The mat cleans room air on its way into a switch cabinet: class G3, 39 m³/h. Users pull it out by hand and lay in a new one.

Its pocket measures 120.2 x 111.4 mm at the mouth, with 2 mm corners, and narrows by 3° a side. 10 mm below the mouth a flat ledge runs round an opening of 110 x 101 mm. The closed cover's slats reach 0.5 mm into the mouth and press on the mat's front; below the lowest slat, four ribs of the cover reach just as deep and press the mat's foot on the ledge. No air may pass round the edge, even if a mat is cut a little small. Splashed water may reach its foot.

Air could slip past at the rim, so the mat is cut full. It measures 120 x 111.2 mm, while the pocket at the ledge is only 119.2 x 110.4 mm; the walls pinch it by 0.8 mm. It also covers the ledge's opening by 5 mm all round, which leaves room for a mat that is cut small.

The thickness is 10 mm in a 9.5 mm space, so the slats, and at its foot the four ribs, hold it down on the ledge. Through the 110 x 101 mm opening, 39 m³/h makes about 1 m/s.

The material is felt, a polyester nonwoven of class G3, which water does not harm. A steel-rule die cuts the plain outline from the roll, with 2 mm corners like the pocket's.

The model, in OpenSCAD:

```openscad
// Filter mat. Cut full, so that the pocket's draft and the slats pinch it.

$fn = 96;

WALL = 2;
COLLAR = 124;
CHANNEL = 4.4;
MAT_T = 10;
POCKET_W = COLLAR - 2 * WALL;
POCKET_H = COLLAR - 2 * (CHANNEL + WALL);

module rounded_rectangle(w, h, r) {
    offset(r = r)
        square([w - 2 * r, h - 2 * r], center = true);
}

linear_extrude(height = MAT_T)
    rounded_rectangle(POCKET_W, POCKET_H, WALL);
```
